- Leads sound from a port in a small plastic housing to a microphone on the board above, and shuts out noise from inside the housing.
- Datum: the seat's floor, on the axis of the microphone's 0.5 mm sound hole.
- Board: its underside is 5.4 mm above the floor. Its edge lies 3 mm from the axis towards the port.
- Seat: 5.1 mm wide; it reaches 4.35 mm from the axis towards the port and 2.55 mm the other way.
- Port: a slot 1 mm wide in the wall at the 4.35 mm end, from 1.3 to about 2.5 mm above the floor.
- The board is screwed down on top, and may sit a few tenths of a millimetre off to one side.
- Indoor use, lint about. Two per product, 20,000 a year.

Sound has to turn a corner here, from a port in the side wall up to a hole in the board, with no leak on the way. A soft block can seal against floor, wall and board at once, so this is silicone, compression moulded.

The block is 5 x 6.8 mm and 6.4 mm high. In a 5.4 mm gap the board squeezes it by 1 mm, about 16 per cent, which presses both ends tight. The board's edge stops 1.3 mm short of the block's face at the port. That face seals because squeezed rubber spreads: the 5.5 mm under the board would grow by some 0.4 mm if free, and the seat leaves 0.1 mm. It is pressed less firmly there than under the board.

A channel 2 mm wide and 4.6 mm high is open towards the port and the floor. It is twice the port's width and taller than its top edge, so the port stays clear when the block is squeezed. From there a 1.4 mm hole rises to the board. Round a 0.5 mm sound hole, that leaves 0.45 mm for misplacement. The sides of the channel are 1.5 mm thick and its roof 1.8 mm. The channel is open below, so a plain core can form it.

The model, in CadQuery:

```python
"""Microphone boot. It leads the sound from the port in the housing's wall to the hole under the microphone.

The origin is the middle of the block's foot. The port lies towards -y, and the sound hole's axis at y = 0.9.
POD_BOARD_Z (the board's underside), BOOT_PAD (the seat's floor), MIC_Y and BOOT_Y are places in the housing's own frame.
"""

import cadquery as cq

POD_BOARD_Z = 7
MIC_Y = -8.5
BOOT = (5, 6.8)
BOOT_Y = -9.4
BOOT_PAD = 1.6
BOOT_SQUEEZE = 1
BASE = (True, True, False)


high, port = POD_BOARD_Z - BOOT_PAD + BOOT_SQUEEZE, MIC_Y - BOOT_Y

channel = (
    cq.Workplane("XY")
    .box(2, BOOT[1], high - 1.8, centered=BASE)
    .edges("|Z")
    .fillet(0.9)
    .translate((0, port + 1 - BOOT[1] / 2, 0))
)
bore = cq.Workplane("XY").center(0, port).circle(1.4 / 2).extrude(high)

boot = (
    cq.Workplane("XY")
    .box(*BOOT, high, centered=BASE)
    .edges("|Z")
    .fillet(0.5)
    .cut(channel)
    .cut(bore)
)

result = boot
```
